Fingers must stay out of a 40 mm fan, and two guard rings in front of it need something to carry them from the fan's four screws. Each of these pieces serves two neighbouring screws, so there are two per fan and 200,000 a year. Measured from the fan's centre, the 4.2 mm screws are at 16 mm up and 16 mm to either side, with 7 mm heads, clamping on washers 8 mm across. The rings are of 1.2 mm wire at radii of 8.5 and 14.5 mm, and their outer faces stand 2.4 mm above the washers. Air leaves at full speed, so block as little as possible.

Wire blocks the least air, and the same 1.2 mm mild steel as the rings suits resistance welding. The leg is bent from one length into a V, with arms at 45° that point straight at the screws. The apex has a 5.4 mm radius and passes close to the fan's centre, over the hub.

Each arm is straight from about 5.4 to 15 mm from the centre, so it crosses both rings flat and can be welded at all four crossings. Beyond the larger ring it is cranked down by 2.3 mm at 60°, which brings its end on to the washer while the rings stay clear of the fan.

The ends wrap 280° round the screws as eyes with a 4.4 mm bore, 6.8 mm outside, so the 7 mm heads cover them. Plating follows the welding, which would burn it off.

CAD program (OpenSCAD, mm):

```openscad
/*
Guard leg.

The origin is on the fan's axis, at the middle of the arms' wire. The brief's up is y; z points away from the fan,
and the washers' outer faces are at z = -2.92.
*/

$fn = 96;
eps = 0.01;  // each length of wire starts this far inside the one before it

FAN_PITCH = 32;
WIRE = 1.2;
// centre-line radii; degrees round the screw
LEG_APEX = 5.4;
LEG_BEND = 1.8;
LEG_EYE = 2.8;
LEG_WRAP = 280;
// the V is cranked out from its eyes: degrees, and the straight between the two bends
LEG_CRANK = 60;
LEG_SLOPE = 0.6;
LEG_NECK = acos(LEG_BEND / (LEG_BEND + LEG_EYE));
LEG_ARM = FAN_PITCH / sqrt(2) - LEG_APEX - (LEG_BEND + LEG_EYE) * sin(LEG_NECK)
          - 2 * LEG_BEND * sin(LEG_CRANK) - LEG_SLOPE * cos(LEG_CRANK);

// Wire along x from the origin; the children carry on from its end.
module straight(length) {
    translate([-eps, 0, 0])
        rotate([0, 90, 0])
            cylinder(d = WIRE, h = length + eps);
    translate([length, 0, 0])
        children();
}

// An arc of wire that leaves the origin along x; a positive turn is to the left.
// The children carry on from its end, with x along the new heading.
module bend(radius, turn) {
    centre = [0, sign(turn) * radius, 0];
    lead = eps / radius * 180 / PI;

    translate(centre)
        rotate(turn > 0 ? -90 - lead : 90 + turn)
            rotate_extrude(angle = abs(turn) + lead)
                translate([radius, 0])
                    circle(d = WIRE);
    translate(centre)
        rotate(turn)
            translate(-centre)
                children();
}

// From the apex of the V to the end of one eye.
module half_leg() {
    translate([0, LEG_APEX * (sqrt(2) - 1), 0])
        bend(LEG_APEX, 45)
        straight(LEG_ARM)
        // crank, down towards -z
        rotate([90, 0, 0])
        bend(LEG_BEND, -LEG_CRANK)
        straight(LEG_SLOPE)
        bend(LEG_BEND, LEG_CRANK)
        // eye, level again
        rotate([-90, 0, 0])
        bend(LEG_BEND, -LEG_NECK)
        bend(LEG_EYE, LEG_WRAP);
}

module leg() {
    union() {
        half_leg();
        mirror([1, 0, 0]) half_leg();
    }
}

leg();
```
